Swarf from the floor of a machine hall must stay out of a cart wheel's hollow outer side, where the wheel's bolts are. The cover closes that side and turns with the wheel. From the wheel's axis, the rim's flat face runs from 55 to 67 mm radius, and the tyre begins at 68 mm. The rim has twelve M3 threads, 7.5 mm deep, evenly spaced at 60 mm radius. The nearest fixed part is the edge of the cart's main plate, which passes the wheel 8 mm outside the rim; the side panel is 38 mm outside it. There is no working load, only the odd kick. Each cart has two such wheels, which makes 120 covers a year.

A flat disc is enough, because the rim already offers a flat ring to sit on. It takes 2 of the 8 mm between the rim and the main plate, which leaves 6 mm for the screw heads and for free running. It is cut from 2 mm DC01 sheet by laser, with no bending and no tool, and then powder-coated.

The diameter is 134 mm. That covers the rim's flat face to its edge and stops 1 mm short of the tyre, so the tyre can't rub on it. Twelve 3.4 mm holes match the rim's threads; each leaves 5.3 mm of sheet to the outer edge. The disc has no centre hole, since the wheel bolts are reached only with the cover off.

The model, in CadQuery:

```python
"""Wheel cover. z runs outward along the wheel's axis from the cart's middle; the rim's flat face is at z = 300."""

import cadquery as cq

SHEET = 2
WHEEL_R = 80
TYRE_T = 12
WHEEL_X = 264
WHEEL_W = 36
COVER_SCREW_R = 60
CLEARANCE = {2.5: 2.9, 3: 3.4, 4: 4.5, 5: 5.5, 6: 6.6, 8: 9, 10: 11}  # ISO 273, medium


def make_wheel_cover():
    return (
        cq.Workplane("XY", origin=(0, 0, WHEEL_X + WHEEL_W))
        .circle(WHEEL_R - TYRE_T - 1)
        .polarArray(COVER_SCREW_R, 180 / 12, 360, 12)
        .circle(CLEARANCE[3] / 2)
        .extrude(SHEET)
    )


result = make_wheel_cover()
```
